A rover on the seafloor needs its camera and two lamps held below a short round post. The post ends 166 mm below its top, and one side has an upright flat 27 mm wide over the last 80 mm, with two M8 threads 108 and 146 mm down. The camera is 70 mm in diameter, 185 mm long and weighs 1.3 kg; each lamp is 84 mm in diameter, 72 mm long and weighs 0.7 kg. Each has a side pad with two M6 threads 26 mm apart, 11 mm deep.

All three look forward, and no lamp may shine into the lens. Lifting by crane can double the weights. The part lives in seawater at 6,000 m, and we build two a year.

Three units of 2.7 kg in all, 53 N at twice their weight, ask for no more than a flat plate. I have it laser-cut from 4.76 mm 5052, which stands seawater, and anodised black. It needs no bends, because the post's flat already stands upright and faces sideways.

Two 9 mm holes match the post's threads. The camera goes on the post's side of the plate, 203 mm down, so its body passes at least 2 mm below the post's end. The lamps go on the other side, 160 and 270 mm down, where they can overlap the camera's height without touching it. They also sit further forward: their fronts are 25 and 44 mm ahead of the camera's, so neither shines into the lens.

The outline just joins these places, with 8 mm radii at its corners. The laser leaves the edges along both faces square, and these could chafe a cable, so they must be broken by 0.5 mm all round before the plate is anodised. M6 x 12 screws through this thickness reach 7 mm into the pads.

The part in FreeCAD (millimetres):

```python
"""Camera bracket."""

import FreeCAD as App
import Part
from FreeCAD import Vector

POST_SCREWS = (108, 146)
BRACKET_T = 4.76
BRACKET = [(-20, -90), (20, -90), (20, -170), (50, -190), (50, -222), (-60, -222), (-75, -288), (-128, -288), (-112, -142), (-20, -120)]  # from the post's top
CAMERA_AT = (2, -203)
LAMPS_AT = ((-99, -270), (-80, -160))
PAD_PITCH = 26
CLEARANCE = {3: 3.2, 4: 4.5, 5: 5.5, 6: 6.6, 8: 9, 10: 11, 12: 13}


def pad_holes(x, z):
    return [(x - PAD_PITCH / 2, z), (x + PAD_PITCH / 2, z)]


points = [Vector(x, y, 0) for x, y in BRACKET[::-1]]
bracket = Part.Face(Part.makePolygon(points + points[:1])).extrude(Vector(0, 0, BRACKET_T))
corners = [e for e in bracket.Edges if abs(e.CenterOfMass.z - BRACKET_T / 2) < 1e-3]
bracket = bracket.makeFillet(8, corners)

holes = [Part.makeCylinder(CLEARANCE[8] / 2, BRACKET_T + 2, Vector(0, -down, -1)) for down in POST_SCREWS]
holes += [
    Part.makeCylinder(CLEARANCE[6] / 2, BRACKET_T + 2, Vector(x, y, -1))
    for at in (CAMERA_AT, *LAMPS_AT)
    for x, y in pad_holes(*at)
]

result = bracket.cut(holes)
Part.show(result)
```
